We need the outer lid of a bench-top dry bath, 2,000 a year. It covers the well, carries a heated plate unit and is opened by its front edge.

All sizes start from the middle of the hinge axis. Two hinge shafts, hexagons of 8 mm across flats, reach inward from 53 to 41 mm on each side, between towers 106 mm apart; each hinge resists with 0.9 N m. The deck lies 10 mm below the axis, and its rounded rear edge, 14 mm from the axis, must stop the lid at 105°. A skirt of 182 × 216 mm is centred 127 mm ahead, with four screw holes at 94 × 64 mm whose upper face is 25.5 mm up. Only its middle, 124 × 176 mm, is that high; round it the skirt rises to 8.5 mm. At the same centre an M8 heat-set insert, 10 mm long, starts 24.5 mm up, and a knob comes down to 36 mm. A cover closes the hinge from below; its two 2.9 mm tapping screws sit 43 mm to each side and 11 mm ahead, in bosses that end level with the axis. The plate unit's cable runs back 27 mm left of the middle, in a way 12 mm wide, and down into the deck below the axis. The body is 210 mm wide, and a raised screen panel slopes up from 5 to 15 mm above the axis between 258 and 275 mm ahead. Someone may push the open lid's front edge back with 50 N.

The worst load is the push on the open lid: 50 N at 263 mm is 13.2 N m. Less the hinges' 1.8, and at 14 mm from the axis, each of two stop shoulders takes about 400 N. So the structure runs forward from the hinge.

I mould the lid in PC-ABS V0 with a 2.5 mm skin. A hood between the towers holds each hexagon in two cheeks, 4 and 3.5 mm thick, and against backlash every other flat of each seat has two crush ribs, 0.1 mm high, that run along it close to its corners. A plain seat 0.02 mm under size is not enough: moulding holds the seat to about ±0.05 mm, so some would come out 0.03 mm loose, which is 1.7 mm each way at the front edge. The seat itself is 0.05 mm over size, so that only the ribs have to give: the shaft bites 0.05 to 0.1 mm into each. The cheeks run on into a grid of ribs, 1.6 to 2 mm thick, which also frames the skirt. The shoulders sit behind the hood, 12.5 mm wide, with faces that point at the axis so that they land square.

The core draws downward; hexagons and shoulders need slides. A 16 mm boss in the roof takes the M8 insert. The front edge sweeps back 10 mm in its middle and is open underneath, for the fingers.

The part in CadQuery (millimetres):

```python
"""Lid, drawn shut, with its front toward -y. The middle of the hinge axis lies at y = 179, z = 102."""

from math import cos, radians, sin, tan
import cadquery as cq

WIDTH = 210
LENGTH = 380
WALL = 3
DRAFT = 1
RIB_DRAFT = 0.5
INNER_R = 1.5
DECK_Z = 92
SKIN = 2.5
WELL_Y = 52
HINGE_Y = 179
HINGE_Z = 102
LID_X, LID_REAR, LID_RIM_Z, SHOULDER_Z, ROOF_X = 104.5, 160, 93, 112, 83
LIP_Y, CORNER_Y, LIP_SWEEP = -94, -80, 10  # in its middle the lip sweeps back and up, so that fingers get under it
ROOF = (-100, 119.5, 10), (-50, 127.5, 6), (10, 131, 6), (85, 131.5, 6), (165, 130, 6)  # y, z of the edge, rise of the middle
SCALLOP = (-13, LID_RIM_Z), (-26, 104), (-44, 109)
LID_RIB_YS, RIB, SPINE_X, TIE_RIB_Y = (-11, 49, 148), 1.6, 64, 143
KNUCKLE_X, KNUCKLE_R, KNUCKLE_WALL, INNER_CHEEK_X, COVER_T, COVER_SCREW = 52.5, 9, 4, 43, 2, (43, 168)
STOP_ANGLE, STOP_RADII, STOP_W, STOP_Z = 55, (12, 17), 12.5, 118.5  # shoulders on the hood: their faces point at the hinge's axis
CABLE_X, CABLE_W = -27, 12
SKIRT = (182, 216)
SKIRT_R = 10
POCKET_Z = 108
PLATE = (116, 168, 1.5)
PLATE_Z = 111
POST_H = 12
SKIRT_PITCH = (94, 64)
SPREADER_Z = PLATE_Z + PLATE[2]
CARRIER_TOP = SPREADER_Z + POST_H
SKIRT_TOP = CARRIER_TOP + 0.5 + SKIN
SPINDLE_M = 8
NUT_L = 10
PAD_Z = 138
FLANGE = (14, 2)
NUT_Z = CARRIER_TOP + FLANGE[1]
SHAFT_AF = 8
SHAFT_SEAT = SHAFT_AF + 0.05  # moulded to 0.05 either way, it never pinches the shaft: the crush ribs hold it without backlash
CRUSH_H, CRUSH_R, CRUSH_X = 0.1, 0.8, 1.7  # crush ribs: height, radius and distance from the middle of the flat


def grid(pitch, at=(0, 0)):
    return [(at[0] + i * pitch[0] / 2, at[1] + j * pitch[1] / 2) for i in (-1, 1) for j in (-1, 1)]


def grown(size, by):
    return size[0] + 2 * by, size[1] + 2 * by


def slab(size, radius, y, z0, z1, draft, x=0):
    """A rounded box that has its size at z0 and narrows toward z1."""
    height = z1 - z0
    plane = cq.Plane((x, y, z0), (1, 0, 0), (0, 0, 1))
    if draft < 0:  # drawn at its wide end, so that its corners stay sharp
        spread = height * tan(radians(-draft))
        size, radius = grown(size, spread), radius and radius + spread
        plane = cq.Plane((x, y, z1), (1, 0, 0), (0, 0, -1))
    outline = cq.Sketch().rect(*size)
    if radius:
        outline = outline.vertices().fillet(radius)
    return cq.Workplane(plane).placeSketch(outline).extrude(height, taper=abs(draft))


def boss(d, height):
    """A post that hangs from above: its free end is at z = 0."""
    return cq.Solid.makeCone(d / 2, d / 2 + height * tan(radians(DRAFT)), height)


def pilot(d, depth):
    """A cored hole with its mouth at z = 0."""
    return cq.Solid.makeCone(d / 2, d / 2 - depth * tan(radians(RIB_DRAFT)), depth)


def arched(plane, half, middle):
    """A symmetric outline, given by its right half and closed by an arc through the middle."""
    points = half + [(-u, v) for u, v in half[::-1]]
    return plane.polyline(points).threePointArc(middle, half[0]).close().val()


def lid_form(inset=0):
    """The lid as a solid; moved in by inset, it runs out at the front."""
    sections = []
    for y, z, rise in ROOF:
        x, drop = ROOF_X - 0.35 * inset, z - SHOULDER_Z
        half = [(x, z - inset), (x + 31.5, z - inset - 1.5 * drop), (x + 31.5, 70)]
        sections.append(arched(cq.Workplane("XZ", origin=(0, y, 0)), half, (0, z + rise - inset)))
    roof = cq.Workplane(obj=cq.Solid.makeLoft(sections))

    half = [(LID_X - inset, LIP_Y - 20), (LID_X - inset, LID_REAR - inset)] if inset else [(ROOF_X + 1, LIP_Y), (LID_X, CORNER_Y), (LID_X, LID_REAR)]
    outline = arched(cq.Workplane("XY"), half, (0, half[0][1] + LIP_SWEEP))
    plan = cq.Sketch().face(outline).vertices(">Y").fillet(4 - inset)
    walls = cq.Workplane("XY", origin=(0, 0, DECK_Z)).placeSketch(plan).extrude(50, taper=DRAFT)
    return roof.intersect(walls)


def below_lid():
    """All that lies under the lid's edge, with a scallop for the fingers and a seat for the skirt."""
    return (
        cq.Workplane("YZ", origin=(-WIDTH, 0, 0))
        .moveTo(*SCALLOP[0])
        .threePointArc(SCALLOP[1], SCALLOP[2])
        .lineTo(-LENGTH, SCALLOP[2][1])
        .lineTo(-LENGTH, 0)
        .lineTo(LENGTH, 0)
        .lineTo(LENGTH, LID_RIM_Z)
        .close()
        .extrude(2 * WIDTH)
        .union(slab(grown(SKIRT, 0.5), 0, WELL_Y, DECK_Z, DECK_Z + SKIN, DRAFT))
    )


def tongue_form(inset=0):
    """The hood between the towers."""
    back = HINGE_Y + KNUCKLE_R
    side = (
        cq.Workplane("YZ", origin=(-KNUCKLE_X, 0, 0))
        .polyline([(back + 1.4, HINGE_Z - 10), (back - 1.7, HINGE_Z + 12), (LID_REAR - 10, PAD_Z), (LID_REAR - 10, HINGE_Z - 10)])
        .close()
    )
    if inset:
        side = side.offset2D(-inset)
    hood = (
        side.extrude(2 * KNUCKLE_X)
        .edges("|X")
        .edges(cq.NearestToPointSelector((0, back, HINGE_Z + 12)))
        .fillet(4 - inset)
    )
    front, half = (LID_REAR, KNUCKLE_X - KNUCKLE_WALL * inset / SKIN) if inset else (LID_REAR - 2, KNUCKLE_X)
    return hood.intersect(slab((2 * half, 60), 0, front + 30, HINGE_Z, PAD_Z, RIB_DRAFT))


STOP_FACE = [(HINGE_Y + r * cos(radians(STOP_ANGLE)), HINGE_Z + r * sin(radians(STOP_ANGLE))) for r in STOP_RADII]


def stop_shoulders():
    """Behind the hood's cheeks; they land square on the deck's rounded rear edge and stop the open lid."""
    corner = (STOP_FACE[1][0] - 0.2, STOP_Z)
    side = (
        cq.Sketch()
        .polygon([*STOP_FACE, corner, (HINGE_Y - 1, STOP_Z), STOP_FACE[0]])
        .vertices(cq.NearestToPointSelector((*corner, 0)))
        .fillet(INNER_R)
    )
    return (
        cq.Workplane("YZ", origin=(KNUCKLE_X - STOP_W, 0, 0))
        .placeSketch(side)
        .extrude(STOP_W, taper=RIB_DRAFT)
        .intersect(slab((STOP_W, 60), 0, HINGE_Y, HINGE_Z, PAD_Z, RIB_DRAFT, KNUCKLE_X - STOP_W / 2))
        .mirror("YZ", union=True)
    )


def nut_seat():
    """In the roof's boss: the bore for the spindle's heat-set nut, and the hole above it."""
    return (
        cq.Workplane("XY", origin=(0, WELL_Y, NUT_Z))
        .circle(SPINDLE_M / 2 + 0.2)
        .extrude(PAD_Z - NUT_Z)
        .union(pilot(SPINDLE_M + 1, NUT_L).moved(cq.Location((0, WELL_Y, NUT_Z))))
    )


def shaft_seat(plane, length):
    """A hexagon with two crush ribs on every other flat. The ribs are round, and only their crests stand in the seat."""
    out = SHAFT_SEAT / 2 - CRUSH_H + CRUSH_R
    middles = [(out * cos(a) - u * sin(a), out * sin(a) + u * cos(a)) for a in map(radians, (30, 150, 270)) for u in (-CRUSH_X, CRUSH_X)]
    hexagon = plane.polygon(6, SHAFT_SEAT / cos(radians(30))).extrude(length)
    return hexagon.cut(plane.pushPoints(middles).circle(CRUSH_R).extrude(length))


def lid_notches():
    """The cable's way through the rear wall and out of the hood."""
    return slab((CABLE_W, 6), 0, LID_REAR - 1, DECK_Z, SKIRT_TOP, DRAFT, CABLE_X).union(
        slab((CABLE_W + 6, 8), 0, HINGE_Y + KNUCKLE_R - 2, DECK_Z, HINGE_Z + 10.5, DRAFT, CABLE_X)
    )


frame_z, frame_x, frame_y, rib_z = DECK_Z + SKIN, SKIRT[0] / 2 - RIB / 2, WELL_Y - SKIRT[1] / 2, POCKET_Z + SKIN + 0.5
cheeks = INNER_CHEEK_X, KNUCKLE_X - KNUCKLE_WALL / 2
outer, inner = (slab(grown((SKIRT[0], LENGTH), -t), SKIRT_R - t, frame_y + LENGTH / 2, frame_z, PAD_Z, draft) for t, draft in ((0, -RIB_DRAFT), (RIB, RIB_DRAFT)))

ribs = slab((RIB, frame_y + WALL - LIP_Y), 0, (frame_y + WALL + LIP_Y) / 2, frame_z, PAD_Z, -RIB_DRAFT, frame_x - 2.5)
# gussets run from the frame's corners up to the lip
ribs = ribs.cut(
    cq.Workplane("YZ")
    .polyline([(frame_y + WALL, frame_z), (frame_y - 45, frame_z + 30.5), (frame_y - 45, frame_z - 1), (frame_y + WALL, frame_z - 1)])
    .close()
    .extrude(WIDTH)
)
for y in LID_RIB_YS:
    ribs = ribs.union(slab((LID_X - frame_x, RIB), 0, y, frame_z, PAD_Z, -RIB_DRAFT, (LID_X + frame_x) / 2))
# Behind and beside the skirt's raised middle, the hood's cheeks run on into a grid of ribs that carries the hinge's moment along the lid
ribs = ribs.union(slab((RIB, LID_REAR - frame_y - RIB), 0, (LID_REAR + frame_y) / 2, rib_z, PAD_Z, -RIB_DRAFT, SPINE_X))
ribs = ribs.union(slab((frame_x - INNER_CHEEK_X + 2, RIB), 0, TIE_RIB_Y, rib_z, PAD_Z, -RIB_DRAFT, (frame_x + INNER_CHEEK_X - 2) / 2))
for x in cheeks:
    ribs = ribs.union(slab((RIB + 0.4, LID_REAR - TIE_RIB_Y), 0, (LID_REAR + TIE_RIB_Y) / 2, rib_z, PAD_Z, -RIB_DRAFT, x))
ribs = ribs.mirror("YZ", union=True)
ribs = ribs.union(outer.cut(inner))  # the frame on which the skirt's rim lies
ribs = ribs.union(slab((2 * SPINE_X, RIB), 0, WELL_Y, SKIRT_TOP + 0.3, PAD_Z, -RIB_DRAFT))
for x, y in grid(SKIRT_PITCH, (0, WELL_Y)):
    ribs = ribs.union(boss(6, 15).moved(cq.Location((x, y, SKIRT_TOP))))
ribs = ribs.intersect(lid_form(SKIN / 2))

hood_ribs = (
    slab((KNUCKLE_WALL - 0.5, 40), 0, HINGE_Y, HINGE_Z, PAD_Z, -RIB_DRAFT, INNER_CHEEK_X)
    .union(boss(6, 30).moved(cq.Location((*COVER_SCREW, HINGE_Z))))
    .mirror("YZ", union=True)
    .intersect(tongue_form(SKIN / 2))
)

lid = (
    lid_form()
    .union(tongue_form())
    .union(stop_shoulders())
    .cut(lid_form(SKIN))
    .cut(tongue_form(SKIN))
    .cut(below_lid())
    .union(ribs)
    .union(hood_ribs)
)
for s in (-1, 1):  # each hinge's shaft lies in two cheeks
    for x, r, t in zip(cheeks, (KNUCKLE_R - COVER_T, KNUCKLE_R), (KNUCKLE_WALL - 0.5, KNUCKLE_WALL)):
        seat = cq.Workplane(cq.Plane((s * x, HINGE_Y, HINGE_Z), (0, 0, -1), (1, 0, 0)))
        lid = lid.union(seat.workplane(offset=-t / 2).circle(r - 0.2).extrude(t))
        lid = lid.cut(shaft_seat(seat.workplane(offset=-t), 2 * t))
lid = lid.union(cq.Workplane("XY", origin=(0, WELL_Y, NUT_Z)).circle(SPINDLE_M).extrude(PAD_Z - NUT_Z))
lid = lid.cut(nut_seat())
for x, y in grid(SKIRT_PITCH, (0, WELL_Y)):
    lid = lid.cut(pilot(2.4, 6.1).moved(cq.Location((x, y, SKIRT_TOP))))
for s in (-1, 1):
    lid = lid.cut(pilot(2.4, 14).moved(cq.Location((s * COVER_SCREW[0], COVER_SCREW[1], HINGE_Z))))
lid = lid.cut(lid_notches())

result = lid
```
